The front bumper of an indoor robot rides on two steel pins and moves back 6 mm when it touches something. Each pin needs a guide on the floor plate.

Datum: the floor plate's top, under the pin's axis.

- Pin: 7.9 mm, level, axis at height 23 mm, sliding fore and aft.
- When one end of the bumper is struck, the pin also turns by up to 1.5 degrees in the level plane. It may shift 1.5 mm toward the robot's middle and must be stopped there. The other pin's guide stops the opposite shift.
- A 16 mm steel washer bears on the guide's front; a clip on the pin bears on its rear, 38 mm behind.
- At the end of the stroke up to 440 N may arrive through one washer.
- Floor: 6 mm, with countersunk 4.5 mm holes on the axis, 10 mm before and behind the guide's middle.
- Room: 18 mm to each side of the axis, 46 mm high.
- No lubrication. 2,000 a year.

A close bore would jam when the pin turns, so the pin runs in a groove. It is 8.1 mm high, which guides the pin up and down, and open on the outer side. Its floor lies 5.5 mm inward of the axis, 1.5 mm behind the pin's skin: that is the stop. At 1.5 degrees the pin wanders 38 x tan 1.5° = 1 mm along the guide, which fits.

Acetal slides dry on steel. I saw a block of 30 x 38 x 35 mm from bar and mill the groove. The 38 mm length fills the space between washer and clip.

The groove leaves about 95 mm² under the washer, so 440 N presses with 4.6 MPa, far below what acetal bears. Two M4 threads, 15 mm deep, come up from the floor and end 4 mm under the groove.

CAD program (CadQuery, mm):

```python
"""Guide block."""

import cadquery as cq

FLOOR_Z = 33
FLOOR_T = 6
FLOOR_TOP = FLOOR_Z + FLOOR_T
GUIDE_Z = 62
GUIDE_D = 8
BLOCK_Y = (-236, -198)
BLOCK_W = 30
BLOCK_H, BLOCK_SCREWS = 35, [(0, y) for y in (-10, 10)]
GUIDE_SIDE_PLAY = 1.5  # lets the bumper swing about one pin when it is struck beyond the other

BLOCK_L, BLOCK_TAP = BLOCK_Y[1] - BLOCK_Y[0], 15
TRACK_W, TRACK_FLOOR, TRACK_Z = GUIDE_D + 0.1, -GUIDE_D / 2 - GUIDE_SIDE_PLAY, GUIDE_Z - FLOOR_TOP  # the groove in which a guide pin slides

track = (
    cq.Workplane("XY", origin=(TRACK_FLOOR, 0, TRACK_Z))
    .box(BLOCK_W - TRACK_FLOOR, 2 * BLOCK_L, TRACK_W, centered=(False, True, True))
)

guide = (
    cq.Workplane("XY")
    .box(BLOCK_W, BLOCK_L, BLOCK_H, centered=(True, True, False))
    .cut(track)
    .faces("<Z")
    .workplane(origin=(0, 0, 0))
    .pushPoints(BLOCK_SCREWS)
    .hole(4, BLOCK_TAP)  # tapped holes have their thread's major diameter
)

result = guide
```
